When the shaft of a small servo motor is pulled forward with 54 N, this part must keep the rear bearing in its seat. Forward of the bearing's front face, it presses only on the outer ring, which is 19 mm across, has a seal inside 15.8 mm and stands 0.15 mm out of its casting; a 9 mm shaft turns through the middle. Two M2 screws on a 24 mm circle come from behind, pull about 375 N each and reach 2.5 mm past that face, the potted winding lies 1.9 mm away, or 3.1 mm within a recess that follows this part's outline with 0.6 mm to spare all round, and the surrounding spigot is 33 mm inside; 20,000 a year.

The screws' pull governs here, not the 54 N. Each 375 N acts about 2.8 mm outside the edge of the bearing ring's flat face, and beside the bore only 2 x 3 mm of plate width carries that bending. At 2.28 mm thickness the stress there is about 200 MPa, below the 355 MPa at which S355 yields.

The thickness also gives the M2 threads more than five turns in the plate itself. No nuts are then needed in the narrow space before the winding, and 0.6 mm stays free past the screw tips.

I stamp it as a flat lozenge: 22 mm across the flanks and 6.4 mm round ends at the screws, 30.4 mm over all, which fits inside the spigot. The 16 mm bore stays off the seal and clear of the shaft. The threads are tapped after blanking, and zinc plating protects the steel.

The model, in FreeCAD:

```python
"""Bearing retainer."""

import FreeCAD as App
import Part
from FreeCAD import Vector
from math import cos, radians, sin

LIP_BORE = 16
RETAINER_PCD = 24
RETAINER_SCREW_D = 2
RETAINER_T = 2.28
RETAINER_D = 22
RETAINER_EAR_D = 6.4


def polar(r, angle):
    return Vector(r * cos(radians(angle)), r * sin(radians(angle)), 0)


def pair(pcd, angle):
    return [polar(pcd / 2, angle), polar(pcd / 2, angle + 180)]


def retainer_outline():
    """A lozenge with round ends and flanks."""
    ear, flank, reach = RETAINER_EAR_D / 2, RETAINER_D / 2, RETAINER_PCD / 2
    slope = (flank - ear) / reach
    rise = (1 - slope ** 2) ** 0.5
    # Points where the straight sides touch the ears and the flanks
    ex, ey = reach + ear * slope, ear * rise
    fx, fy = flank * slope, flank * rise
    tip = reach + ear
    edges = [
        Part.Arc(Vector(ex, -ey, 0), Vector(tip, 0, 0), Vector(ex, ey, 0)),
        Part.LineSegment(Vector(ex, ey, 0), Vector(fx, fy, 0)),
        Part.Arc(Vector(fx, fy, 0), Vector(0, flank, 0), Vector(-fx, fy, 0)),
        Part.LineSegment(Vector(-fx, fy, 0), Vector(-ex, ey, 0)),
        Part.Arc(Vector(-ex, ey, 0), Vector(-tip, 0, 0), Vector(-ex, -ey, 0)),
        Part.LineSegment(Vector(-ex, -ey, 0), Vector(-fx, -fy, 0)),
        Part.Arc(Vector(-fx, -fy, 0), Vector(0, -flank, 0), Vector(fx, -fy, 0)),
        Part.LineSegment(Vector(fx, -fy, 0), Vector(ex, -ey, 0)),
    ]
    return Part.Wire([e.toShape() for e in edges])


retainer = Part.Face(retainer_outline()).extrude(Vector(0, 0, RETAINER_T))
retainer = retainer.cut(Part.makeCylinder(LIP_BORE / 2, RETAINER_T))
for p in pair(RETAINER_PCD, 0):
    retainer = retainer.cut(Part.makeCylinder(RETAINER_SCREW_D / 2, RETAINER_T, p))

result = retainer
Part.show(result)
```
